- This plate closes the top of a vacuum valve's barrel, holds the upper end of its bellows and anchors the drive nut. Datum: the floor of the recess it sits in, up positive.
- Recess in the body flange: 81.5 mm wide, 7 mm deep, around a 72 mm throat.
- Seal on that floor: FKM O-ring 73 x 3 mm, squeezed 20 to 25% against a metal stop.
- Bonnet: presses down at +5.5 mm, on a ring from 60 to 81.4 mm diameter, with about 18 kN.
- Bellows: 64 mm outside, 41 mm bore, thin end foil at -8 mm.
- Guide sleeve: 40 mm, passes through; its 50 mm rim, 2.5 mm thick, is clamped under the nut's 59 mm flange, whose underside lies at +6 mm.
- Nut screws: four M4 on a 49 mm circle, pulling up with 5 kN in all at worst.
- Vacuum below, air above; 150 °C bake.

The plate separates air from vacuum. Its screw holes are blind, so no screw can reach the bellows' foils. It is turned from 304L and welded to the bellows.

The O-ring sits in a rebate 74 mm in diameter and 2.3 mm high. Stretched by 1 mm it stays on the plate during assembly, and it is squeezed 0.7 mm, or 23%, when the plate meets the recess floor. A notch 0.5 mm deep across that contact vents the seal's inner side to the vacuum.

A boss reaches down 8 mm and ends in a lip 0.5 mm thick, which melts evenly with the bellows' foil. The boss also gives depth for the M4 holes: tapped 6.5 mm, drilled 8.5 mm, with 3 mm of solid metal left beneath.

The sleeve's rim rests in a 57 mm recess at +3.5 mm and stands 0.5 mm above the plate. The nut therefore clamps the rim and not the plate's top. The 40.1 mm bore centres the sleeve.

The part in build123d (millimetres):

```python
"""Bellows plate."""

from build123d import *

EDGE = 0.5
SLIP = 0.1  # play of spigots and sockets
CLAMP_GAP = 0.5  # under a screwed flange, so that it bears only on what it clamps
TOP_FLANGE_Z = 148
TOP_FLANGE_T = 14.5
GLAND_D, GLAND_DEPTH = 81.5, 7
BONNET_Z = TOP_FLANGE_Z + TOP_FLANGE_T + CLAMP_GAP
BONNET_SPIGOT = 2
BELLOWS_D = 64
LIP_T = 0.5
LIP_ROOT_D = 61
REBATE_D, REBATE_H = 74, 2.3  # stretches the bonnet seal so that it stays on the plate
NOTCH_W = 1.6
NOTCH_L = 8
REBATE_NOTCH = 0.5
PLATE_Z, PLATE_TOP = TOP_FLANGE_Z + TOP_FLANGE_T - GLAND_DEPTH, BONNET_Z - BONNET_SPIGOT
PLATE_T, PLATE_BOSS = PLATE_TOP - PLATE_Z, 8
SLEEVE_D = 40
SLEEVE_RIM_T = 2.5
SLEEVE_SEAT_D = 57
SLEEVE_SEAT_H = PLATE_T + CLAMP_GAP - SLEEVE_RIM_T
NUT_SCREWS = 4
NUT_CIRCLE = 49
TAP_DEPTH = 6.5
CORE_DEPTH = 8.5
NUT_SCREW_D = 4
NUT_SCREW_PITCH = 0.7


def section(*corners):
    """Half section in the XZ plane through (r, z), or (r, z, fillet or chamfer, size) where the corner is broken."""
    with BuildSketch(Plane.XZ) as half:
        Polygon(*[corner[:2] for corner in corners], align=None)
        for r, z, finish, size in (corner for corner in corners if len(corner) == 4):
            finish(half.vertices().sort_by_distance((r, z))[0], size)
    return half.sketch


rim, bore, lip = (GLAND_D - SLIP) / 2, (SLEEVE_D + SLIP) / 2, LIP_T - PLATE_BOSS
with BuildPart() as plate:
    revolve(section((bore, -PLATE_BOSS), (BELLOWS_D / 2, -PLATE_BOSS), (BELLOWS_D / 2, lip), (LIP_ROOT_D / 2, lip), (LIP_ROOT_D / 2, 0),
                    (REBATE_D / 2, 0), (REBATE_D / 2, REBATE_H), (rim, REBATE_H), (rim, PLATE_T, chamfer, EDGE),
                    (SLEEVE_SEAT_D / 2, PLATE_T), (SLEEVE_SEAT_D / 2, SLEEVE_SEAT_H), (bore, SLEEVE_SEAT_H, chamfer, EDGE)))
    with Locations((0, 0, SLEEVE_SEAT_H)), PolarLocations(NUT_CIRCLE / 2, NUT_SCREWS):
        Hole(NUT_SCREW_D / 2, TAP_DEPTH)
        Hole((NUT_SCREW_D - NUT_SCREW_PITCH) / 2, CORE_DEPTH)
    with BuildSketch(), Locations((0, REBATE_D / 2)):
        SlotCenterToCenter(NOTCH_L / 2, NOTCH_W, rotation=90)
    extrude(amount=REBATE_NOTCH, mode=Mode.SUBTRACT)

result = plate.part
```
